Joins a motor's magnet sleeve to its shaft. Distances run forward from the face of the shaft's collar.
- Shaft: stainless steel, ground seat 10.03 mm from 0 to 3.6, collar 11.6 mm.
- Magnet sleeve: steel, bore 30 mm, outside 33.3, from 2.0 to 16.0. It must run true in a 0.35 mm air gap.
- Fixed parts inside the sleeve: a boss 19.6 mm across begins at 3.6, a cup 29.2 mm across at 6.4.
- Fixed wall behind: its face is at 0.9, with a 16 mm opening round the shaft.
- Torque 1.75 N m at peak, reversing; 5,600 rpm; the motor runs hot.
- Low weight helps the joint accelerate.
- 5,000 a year.

The air gap decides how this is made: the 10 mm bore and the sleeve's seat are turned in one chucking, so the magnets run true to the shaft. Free-cutting steel expands less than the stainless shaft, so the press fit tightens as the motor warms. It is blackened against rust.

The fixed boss and the wall leave 2.7 mm between them. The web is 1.6 mm thick, with 0.4 mm clear in front and 0.7 mm behind. A 15 mm boss reaches back through the wall's opening to the collar and lengthens the bore to 3.2 mm.

The sleeve is bonded on a 29.96 mm seat, 3.9 mm long, against a thin lip. Over about 3.6 mm of bond 1.75 N m shears the adhesive at only 0.34 MPa, so the short seat is enough. Six 4.5 mm holes lighten the web.

CAD program (FreeCAD, mm):

```python
"""Rotor hub. Its front face is at z = 0 and its body below, so the face of the shaft's collar is at z = -5.9 and forward is +z.
Sizes named _AT are depths behind a plane 35.8 in front of the hub."""

import math
import FreeCAD as App
import Part
from FreeCAD import Vector

EDGE, LEAD_IN = 0.2, 0.3
GLUE = 0.04
STATOR_AT = 25.7
STACK = 14
SLEEVE_BORE = 30
HUB_AT, HUB_WEB_AT, HUB_BACK_AT, HUB_END_AT = 35.8, 38.5, 40.1, 41.7
HUB_INSIDE_D, HUB_LIP_D, HUB_BOSS_D, HUB_BORE = 28, 31.6, 15, 10
HUB_HOLES, HUB_HOLE_D, HUB_HOLE_PCD = 6, 4.5, 21.5
STATOR_END_AT = STATOR_AT + STACK


def half_section(corners, front=0):
    """The face of a turned piece, from corners (diameter, depth), with a chamfer as a third size."""
    points = [Vector(d / 2, 0, front - depth) for d, depth, *_ in corners]
    outline = []
    for i, (d, depth, *size) in enumerate(corners):
        corner = points[i]
        if size:
            for neighbour in (points[i - 1], points[(i + 1) % len(points)]):
                outline.append(corner + (neighbour - corner).normalize() * size[0])
        else:
            outline.append(corner)
    return Part.Face(Part.makePolygon(outline + [outline[0]]))


hub = half_section([
    (HUB_INSIDE_D, HUB_AT), (SLEEVE_BORE - GLUE, HUB_AT, LEAD_IN), (SLEEVE_BORE - GLUE, STATOR_END_AT), (HUB_LIP_D, STATOR_END_AT), (HUB_LIP_D, HUB_BACK_AT),
    (HUB_BOSS_D, HUB_BACK_AT), (HUB_BOSS_D, HUB_END_AT, EDGE), (HUB_BORE, HUB_END_AT, LEAD_IN), (HUB_BORE, HUB_WEB_AT, EDGE), (HUB_INSIDE_D, HUB_WEB_AT)], HUB_AT).revolve(Vector(0, 0, 0), Vector(0, 0, 1), 360)

holes = []
for i in range(HUB_HOLES):
    angle = 2 * math.pi * i / HUB_HOLES
    base = Vector(HUB_HOLE_PCD / 2 * math.cos(angle), HUB_HOLE_PCD / 2 * math.sin(angle), HUB_AT - HUB_END_AT)
    holes.append(Part.makeCylinder(HUB_HOLE_D / 2, HUB_END_AT - HUB_AT, base))

result = hub.cut(holes)
Part.show(result)
```
